- Bracket that carries a tilting camera's servo on the front of a small drone.
- Datum: the tilt axis; x to the tail, z up, and distance outboard from the centreline, in mm.
- Servo: case x −4 to 12, 8.2 thick, 13 to 26 outboard. Its 0.8 lugs reach 3 beyond each end and bear 14 outboard.
- Camera: ends 12.6 outboard, sweeps 11 behind the axis, and its window stands 12.1 ahead when level. It tilts down by 90° and sweeps 16.3 ahead.
- Outer cover: meets the part 21.3 outboard, outline x −8.5 to 18, z −10.5 to 9.5. Its two bosses, for 1.4 screws, end 17.1 outboard at x 8, z ±6.6. A rib in it, 26.05 outboard, keeps the servo in.
- Body: front wall 1 thick, at x 18.3 at z 7, 18.4 at z 0 and 18.5 at its foot, z −8.5, whose edge is rounded by 1. A gap through it and behind it, z −1.3 to 0.3 and up to 15.8 outboard, closes on whatever lies in it; a 1.7 screw passes at x 24, 11 outboard.
- The servo's thin lead goes into the body through an opening in its front wall, z 0.3 to 5.3, 12.5 to 15.8 outboard.
- Loads: 0.02 N m from the servo; knocks from ahead.
- 200,000 a year; floor at z −17.

The body offers only a wall and a narrow gap behind it, so the drum has to reach back and hold on there. I mould it in ABS as a cup with a bracket, drawn along the tilt axis.

The cup's floor is 1.0 mm thick and lies 13 to 14 mm outboard, 0.4 mm clear of the camera. The servo stands in a close window in it, with its lugs on the floor. A slot from the rim lets the servo's lead be laid in sideways, without threading its plug through.

The bracket is two channels, whose walls taper from 1.2 mm at the cup to 0.9 mm at the craft's middle. They start 12.3 mm behind the axis, clear of the camera's sweep, and bear on the body's wall at top and bottom, over a height of 15 mm, against nodding. The upper flange has 0.1 mm of play. The lower one lies at z −7.4 to −6.2, because 1.2 mm further down it would face the rounding at the wall's foot and bear on nothing. The wall slopes back toward its foot, so this flange reaches 0.1 mm further than the upper one, to x 18.25. That leaves it 0.2 mm of play instead of 0.3 mm, and the wall's edge under the gap, at x 18.4, still passes it by 0.1 mm as the gap closes. A 1.6 mm tongue passes into the gap, hooks behind the wall and is clamped there; a slot in it passes the body's screw.

In front, a chin reaches 13.3 mm ahead of the axis. It stands 1.2 mm beyond the window of the level camera, so it takes a knock first. That holds only near level: tilted down between about 7° and 80°, the camera itself stands ahead of the chin, by up to 3 mm.

The part in CadQuery (millimetres):

```python
"""Drum left. The tilt servo stands in a window of its floor, and the servo's lead is laid in a slot from the rim. Its chin guards the level camera.
The origin is on the tilt axis at the craft's centreline, and outboard is -y."""

import math
import cadquery as cq

WALL = 1.0
DRAFT = 1.0
BORE_DRAFT = 0.6
SMALL_SCREW = 1.4
BELLY_TOP = 17.3
TUB_FRONT = -30.8
POST_FLOOR = 1.1
WELL_D = 3.0
TILT_X = -49
TILT_Z = 17
DRUM_IN = 13
CHEEK_IN = 21.3
CHEEK_R = 9.5
CHEEK_FRONT = -8.5
CHEEK_REAR = 18
DRUM_RIBS = [(DRUM_IN, 0.8), (16.3, 0.65), (16.5, 0.3), (18.9, 0.2), (19.1, -0.1), (CHEEK_IN, -0.2)]  # distance outboard of each step, and how far it stands beyond the outer cover's outline (CHEEK); a quarter of that at the rear
DRUM_SCREWS, DRUM_SEAT = [(8, 6.6), (8, -6.6)], 16
SERVO = (-4, 12, 8.2, 13)
TONGUE_Y, TONGUE_THICK, BELLY_POST = (7, 16), 1.6, (-25, 11)
BRACKET_X, BRACKET_Z, BRACKET_WALL, LEAD_SLIT = 12.3, (-7.4, 7.6), 1.15, 1.8  # the channels that tie the cup to the body, and the top of the lead's slot above the tongue


def slope(degrees):
    return math.tan(math.radians(degrees))


def outline(corners, z=0.0, inset=0.0, at="XZ"):
    """A closed wire through anticlockwise corners (x, y, radius), moved inward by inset."""
    points, bends = [cq.Vector(c[0], c[1], 0) for c in corners], []
    for k, corner in enumerate(corners):
        a, b = (points[k] - points[k - 1]).normalized(), (points[(k + 1) % len(points)] - points[k]).normalized()
        turn = math.atan2(a.cross(b).z, a.dot(b))
        inward = cq.Vector(-a.y - b.y, a.x + b.x, 0).normalized()
        tip = points[k] + inward * (inset / math.cos(turn / 2))
        radius = max(corner[2] - math.copysign(1, turn) * inset, 0.2) if corner[2] else 0
        reach = radius * abs(math.tan(turn / 2))
        bends.append((tip - a * reach, tip + inward * math.copysign(radius / math.cos(turn / 2) - radius, turn), tip + b * reach))
    last = bends[-1][2]
    wire = cq.Workplane(at).workplane(offset=z).moveTo(last.x, last.y)
    for start, middle, end in bends:
        if (start - last).Length > 1e-4:
            wire = wire.lineTo(start.x, start.y)
        if (end - start).Length > 1e-4:
            wire = wire.threePointArc((middle.x, middle.y), (end.x, end.y))
        last = end
    return wire.wire()


def rect(x0, x1, y0, y1, radius=0.0):
    (x0, x1), (y0, y1) = sorted((x0, x1)), sorted((y0, y1))
    return [(x0, y0, radius), (x1, y0, radius), (x1, y1, radius), (x0, y1, radius)]


def loft(outlines):
    return cq.Workplane(obj=cq.Solid.makeLoft([o.val() for o in outlines], True))


def block(corners, z0, z1, inset=0.0, draft=DRAFT, at="XZ"):
    """A prism with that outline at z0, which narrows toward z1 by its draft."""
    if not draft:
        return outline(corners, z0, inset, at).extrude(z1 - z0)
    return loft([outline(corners, z0, inset, at), outline(corners, z1, inset + abs(z1 - z0) * slope(draft), at)])


def peg(x, z, d, y0, y1, draft=BORE_DRAFT):
    """A pin or bore of diameter d at y0 outboard, which narrows toward y1 by its draft."""
    high = y1 - y0
    return cq.Workplane(obj=cq.Solid.makeCone(d / 2, d / 2 - high * slope(draft), high, cq.Vector(x, -y0, z), cq.Vector(0, -1, 0)))


CHEEK = [(CHEEK_FRONT, -CHEEK_R - 1, CHEEK_R - 0.5), (CHEEK_REAR, -CHEEK_R - 1, 2), (CHEEK_REAR, CHEEK_R, 3), (CHEEK_FRONT, CHEEK_R, CHEEK_R - 0.5)]
TONGUE_TOP, CHIN_CORE = BELLY_TOP - TILT_Z, (-6.3, -8.6)


def lead_notch(to=TONGUE_Y[1] + 0.5):
    """Where the servo's lead leaves the cup for the body."""
    return block(rect(CHEEK_REAR - 4, CHEEK_REAR + 1, TONGUE_TOP + 0.1, TONGUE_TOP + LEAD_SLIT), DRUM_IN - 0.1, to, draft=-BORE_DRAFT)


def bracket(slit):
    """Two channels on the cup's floor, which reach back to the body's front wall. With slit = 0, as here, they join at the tongue. The lower one runs to the craft's middle."""
    (low, high), web, wall = BRACKET_Z, BRACKET_X + BRACKET_WALL, TUB_FRONT - TILT_X - 0.05
    under, hook, end = TONGUE_TOP - TONGUE_THICK, wall + WALL + 0.35, BELLY_POST[0] - TILT_X + 3.5
    foot = wall + 0.1  # the body's wall slopes back toward its foot, whose rounding ends just under this flange
    lower = [(BRACKET_X, low), (foot, low), (foot, low + BRACKET_WALL), (web, low + BRACKET_WALL), (web, under), (hook, under), (hook, under - 2),
             (hook + BRACKET_WALL, under - 2), (hook + BRACKET_WALL, TONGUE_TOP), (BRACKET_X, TONGUE_TOP)]
    start = TONGUE_TOP + slit if slit else under
    upper = [(BRACKET_X, start), (web, start), (web, high - BRACKET_WALL), (wall, high - BRACKET_WALL), (wall, high), (BRACKET_X, high)]
    return [block(corners, DRUM_IN + 0.3, to, -0.015, 0.52)
            for corners, to in (([(*p, 0) for p in lower], 0.05), ([(*p, 0) for p in upper], TONGUE_Y[0]),
                                (rect(hook + 0.5, end, under, TONGUE_TOP), TONGUE_Y[0]), (rect(CHEEK_REAR - 0.8, end, under, TONGUE_TOP), TONGUE_Y[1] - 0.4))]


def drum(slit=0.0):
    """The ribbed cup inboard of the outer cover, on its bracket."""
    floor, post_x = DRUM_IN + WALL, BELLY_POST[0] - TILT_X
    cup = loft([outline([(x - 0.75 * proud * (x > 0), z, r) for x, z, r in CHEEK], y, -proud) for y, proud in DRUM_RIBS])
    cup = cup.cut(block(CHEEK, CHEEK_IN, floor, WALL + 0.15))
    for channel in bracket(slit):
        cup = cup.union(channel)
    cup = cup.cut(block([(post_x - 1.05, TONGUE_Y[0] - 1, 0), (post_x + 1.05, TONGUE_Y[0] - 1, 0),
                         (post_x + 0.95, BELLY_POST[1] + 0.95, 0.9), (post_x - 0.95, BELLY_POST[1] + 0.95, 0.9)],
                        -5, 5, draft=0, at="XY").mirror("XZ"))
    for x, z in DRUM_SCREWS:
        cup = cup.union(peg(x, z, WELL_D + 1.85, DRUM_IN + 0.5, DRUM_SEAT + POST_FLOOR))
    for x, z in DRUM_SCREWS:
        cup = cup.cut(peg(x, z, WELL_D, DRUM_IN, DRUM_SEAT))
    return cup.cut(cq.Workplane("XZ", origin=(0, -DRUM_IN, 0)).pushPoints(DRUM_SCREWS)
                   .circle((SMALL_SCREW + 0.2) / 2).extrude(DRUM_SEAT + 2 - DRUM_IN))


chin = (
    block([(-13.3, 0, 0.5), (-13.3, -4.6, 6), (-6, -10.6, 5), (0, -10.6, 0), (0, 0, 0)], DRUM_IN, 15.9)
    .union(block([(-9.8, -4.5, 0.5), (-7.4, -11, 1.5), (-1, -11, 0), (-1, -4.5, 0)], DRUM_IN, 20.6))
    .cut(block(CHEEK, DRUM_IN - 1, CHEEK_IN, 0.6, 0))
)
cup = (
    drum()
    .union(chin)
    .cut(block(rect(*SERVO[:2], -SERVO[2] / 2, SERVO[2] / 2, 0.5), DRUM_IN - 0.1, DRUM_IN + WALL, -0.06, 0))
    .cut(lead_notch(CHEEK_IN))
    .cut(peg(*CHIN_CORE, 1.8, DRUM_IN, 18.3))
)

result = cup
```
